This gear turns a toy motor's drive through 90° and passes it on to a spur wheel. Datum: its own axis, with z = 0 at the level of the motor's axis, in mm.

- It runs free on a fixed steel pin, 2 across.
- Input: a nylon pinion, 8 teeth, module 0.5, 5.2 across the tips and 3.05 at the roots. It lies from 4.5 to 9.1 out from the datum axis, above this gear's face. The motor's shaft ends 3.5 from the axis.
- Output: a nylon wheel, 31 teeth, module 0.5, profile shift -0.3, 10.3 away, from z 0.4 to 2.6.
- Ratios: 3.5 from the motor, then 3.1.
- Room: a support 3.9 across at z -4.55, on the datum axis, the next gear on the pin from z 3.1, and a post 4 across standing 10.3 away beside the face.
- About 2,600 rpm and 2.5 mN m, greased.

Yearly need: 100,000.

Ratios of 3.5 and 3.1 fix 28 face teeth and a 10-tooth pinion. Both are moulded as one piece, so no joint has to carry the torque.

Both mates are nylon, so this gear is acetal: the pair wears less than like on like, and acetal slides well on the steel pin. The bore is 2.12 mm and runs the full 7.3 mm height, which keeps the face from wobbling.

The face teeth lie between 6.6 and 8 mm radius. They rise from z -2.9 to -1.75, which leaves 0.3 mm under the motor pinion's tips and 0.2 mm over their crests. The disc is 16.2 mm across, 0.2 mm clear of the post.

The spur teeth are 6.2 mm over the tips, so they pass the motor's shaft end by 0.4 mm. They stop at z 2.9, just short of the next gear.

All teeth draw one way from a mould parted at the back. A pin gate goes on the flat back, 5 mm from the axis, where its stub runs 3 mm outside the support. On the rim, a stub of 0.3 mm would strike the post, which is only 0.2 mm away.

The model, in build123d:

```python
"""Crown gear."""

import math
from build123d import *

RIB_DRAFT = 0.7  # ribs, bosses and bores, degrees


def polar(at, length, degrees):
    return at[0] + length * math.cos(math.radians(degrees)), at[1] + length * math.sin(math.radians(degrees))


MODULE = 0.5
SHIFT = 0.3
BACKLASH = 0.06
Z_CROWN = 28
Z_PINION = 10
GEAR_BORE = 2.12
CROWN_BACK, CROWN_ROOT, CROWN_TIP, CROWN_R = -4.4, -2.9, -1.75, (6.6, 8)
GEAR_2 = 3.1


def tan(degrees):
    return math.tan(math.radians(degrees))


def lathe(profile, plane=Plane.XY):
    """A round solid from (radius, height) points, about the plane's normal."""
    outline = Wire.make_polygon([(r, 0, z) for r, z in profile])
    return plane.location * Solid.revolve(Face(outline), 360, Axis.Z)


def turned(at, *steps):
    """A solid about Z at a point, from (diameter, z) steps."""
    return lathe([(0, steps[0][1]), *((d / 2, z) for d, z in steps), (0, steps[-1][1])], Plane((*at, 0)))


def post(at, d, z0, z1, draft=RIB_DRAFT):
    """A round post of diameter d at z0, narrowing toward z1 (or widening, with a negative draft)."""
    return turned(at, (d, z0), (d - 2 * abs(z1 - z0) * tan(draft), z1))


def toothed(teeth, shift, z0, z1):
    """A spur gear's blank with involute flanks, one tooth on +X."""
    pitch, origin = MODULE * teeth / 2, (0, 0)
    base, tip, root = pitch * math.cos(math.radians(20)), pitch + MODULE * (shift + (0.9 if teeth < 12 else 1.15)), pitch - MODULE * (1.25 - shift)
    involute = lambda r: math.tan(a := math.acos(min(base / r, 1))) - a
    half = lambda r: math.degrees((MODULE * (math.pi / 2 + 2 * shift * tan(20)) - BACKLASH) / (2 * pitch) + involute(pitch) - involute(r))
    radii, edges = (root, (max(root, base) + tip) / 2, tip), []
    for k in range(teeth):
        at = 360 * k / teeth
        up, down = ([(*polar(origin, r, at + way * half(r)), z0) for r in radii] for way in (-1, 1))
        edges += [Edge.make_three_point_arc(*up), Edge.make_line(up[-1], down[-1]), Edge.make_three_point_arc(*down[::-1]),
                  Edge.make_line(down[0], (*polar(origin, root, at + 360 / teeth - half(root)), z0))]
    return Solid.extrude(Face(Wire(edges)), (0, 0, z1 - z0))


def ridge(r0, r1, z0, z1, wide0, wide1, angle):
    """A radial tooth on a face; wide0 and wide1 are its widths at root and crest, each at the inner and outer end."""
    ends = [Wire.make_polygon([(r, -w0 / 2, z0), (r, w0 / 2, z0), (r, w1 / 2, z1), (r, -w1 / 2, z1)]) for r, w0, w1 in zip((r0, r1), wide0, wide1)]
    return Rot(0, 0, angle) * Solid.make_loft(ends, True)


with BuildPart() as gear:
    add(post((0, 0), 2 * CROWN_R[1] + 0.2, CROWN_BACK, CROWN_ROOT, 0))
    add([ridge(*CROWN_R, CROWN_ROOT - 0.1, CROWN_TIP, (0.95, 1.3), (0.36, 0.3), 360 * k / Z_CROWN) for k in range(Z_CROWN)])
    add(toothed(Z_PINION, SHIFT, CROWN_ROOT - 0.1, GEAR_2 - 0.2))
    Cylinder(GEAR_BORE / 2, 20, mode=Mode.SUBTRACT)

result = gear.part
```
